- Holds a robot's 8 kg battery on the lid that lowers it out of the frame.
- Datum: the lid's upper face, under the battery's middle.
- Battery: 270 long, 145 wide, 150 mm high.
- Lid: four M4 studs stand up on a 298 × 36 mm pattern.
- Cushion: a 4.2 mm pad of soft foam, 144 × 56 mm, on top of the battery's middle, to be pressed to 3 mm.
- Lead: it leaves the battery's top 90 mm forward of the middle; its plug needs a 32 mm way.
- Room: everything passes a 320 × 156 mm opening; a frame tube crosses 156 mm above the lid.
- Load: 31 N in any level direction in an emergency stop, and jolts from door sills.
- Damp and some spray; 2,400 a year.

The battery must be held in every direction, yet the strap has only 5.5 mm on each side in the opening. A 2 mm sheet of 5052 takes little of that, bends without cracking and needs no coating in the damp.

The blank is a cross. Its long arms fold into a hat, 60 mm wide, which spans the battery with 0.5 mm to spare at each end and stands on two feet over the studs. Its short arms fold down as 24 mm tabs that stop the battery sideways. Over the tabs the strap is 150 mm wide, and over the feet 314 long, so it passes the opening.

The inside height of 153 mm leaves the foam 3 mm, so tightening the nuts can't crush it. But the top is too limp to press it that far. At about 0.02 N/mm² the pad pushes back with 160 N, under which the 2 mm top would bow up some 3 mm, even with its ends held stiff; so it gives way, and the foam stays about 3.9 mm thick. The pad's designer is therefore asked for two pads in its place, each 24 mm long and 56 mm wide, 2.5 mm from the legs. There the top hardly gives under their 27 N each, and the front one ends 3 mm short of the plug's hole, so the strap suits them as it is. A 32 mm hole lets the plug through, and the top, at 155 mm, lies 1 mm below the frame tube, of which the push of the two pads takes about 0.4 mm. Laser cutting and folding need no special tool.

CAD program (build123d, mm):

```python
"""Battery strap."""

from build123d import *

GROMMET_D = 32
BATTERY, BATTERY_X, BATTERY_PORT_X, STRAP_STUDS = (270, 145, 150), -75, -165, (298, 36)
FOAM_GAP = 3
CLEAR = {3: 3.4, 4: 4.5, 5: 5.5, 6: 6.6}
SHEET_T = 2
ON_BASE = (Align.CENTER, Align.CENTER, Align.MIN)
Z = Vector(0, 0, 1)
BOTH = (-1, 1)


def square(a, b=None):
    """The four corners of an a x b pattern."""
    return [(i * a / 2, k * (b or a) / 2) for i in BOTH for k in BOTH]


def outline(points, plane=Plane.XY):
    """A polygon; a third number rounds that corner."""
    turn = sum(a[0] * b[1] - a[1] * b[0] for a, b in zip(points, [*points[1:], points[0]]))
    with BuildSketch(plane) as sketch:
        Polygon(*[p[:2] for p in (points if turn > 0 else points[::-1])], align=None)
        for p in points:
            if len(p) > 2 and p[2]:
                fillet(sketch.vertices().sort_by_distance((p[0], p[1], 0))[0], p[2])
    return sketch.sketch


def rod(d, z0, z1, at=((0, 0),), plane=Plane.XY, mode=Mode.ADD):
    with Locations(*[plane.location * Pos(u, v, min(z0, z1)) for u, v in at]):
        Cylinder(d / 2, abs(z1 - z0), align=ON_BASE, mode=mode)


def bore(d, z0, z1, at=((0, 0),), plane=Plane.XY):
    rod(d, z0, z1, at, plane, Mode.SUBTRACT)


def strip(path, thickness, radius, plane):
    """The section of a bent sheet that lies to the left of path."""
    points = [Vector(*p) for p in path]
    ways = [(b - a).normalized() for a, b in zip(points, points[1:])]
    near, far = [], []
    for point, before, after in zip(points, [ways[0], *ways], [*ways, ways[-1]]):
        turn, left = before.cross(after).Z, Z.cross(before + after) / (1 + before.dot(after))
        radii = (0, 0) if abs(turn) < 1e-9 else (radius + thickness, radius) if turn > 0 else (radius, radius + thickness)
        near.append((point.X, point.Y, radii[0]))
        far.append((point.X + left.X * thickness, point.Y + left.Y * thickness, radii[1]))
    return outline(near + far[::-1], plane)


half, wide, top = BATTERY[0] / 2 + 0.5, BATTERY[1] / 2 + 0.5, BATTERY[2] + FOAM_GAP
with BuildPart() as strap:
    foot = STRAP_STUDS[0] / 2 + 8
    extrude(strip([(-foot, 0), (-half, 0), (-half, top), (half, top), (half, 0), (foot, 0)], SHEET_T, SHEET_T, Plane.XZ), 30, both=True)
    extrude(strip([(-wide, top - 24), (-wide, top), (wide, top), (wide, top - 24)], SHEET_T, SHEET_T, Plane.YZ), 25, both=True)
    bore(CLEAR[4], 0, SHEET_T, square(*STRAP_STUDS))
    bore(GROMMET_D, top, top + SHEET_T, [(BATTERY_PORT_X - BATTERY_X, 0)])

result = strap.part
```
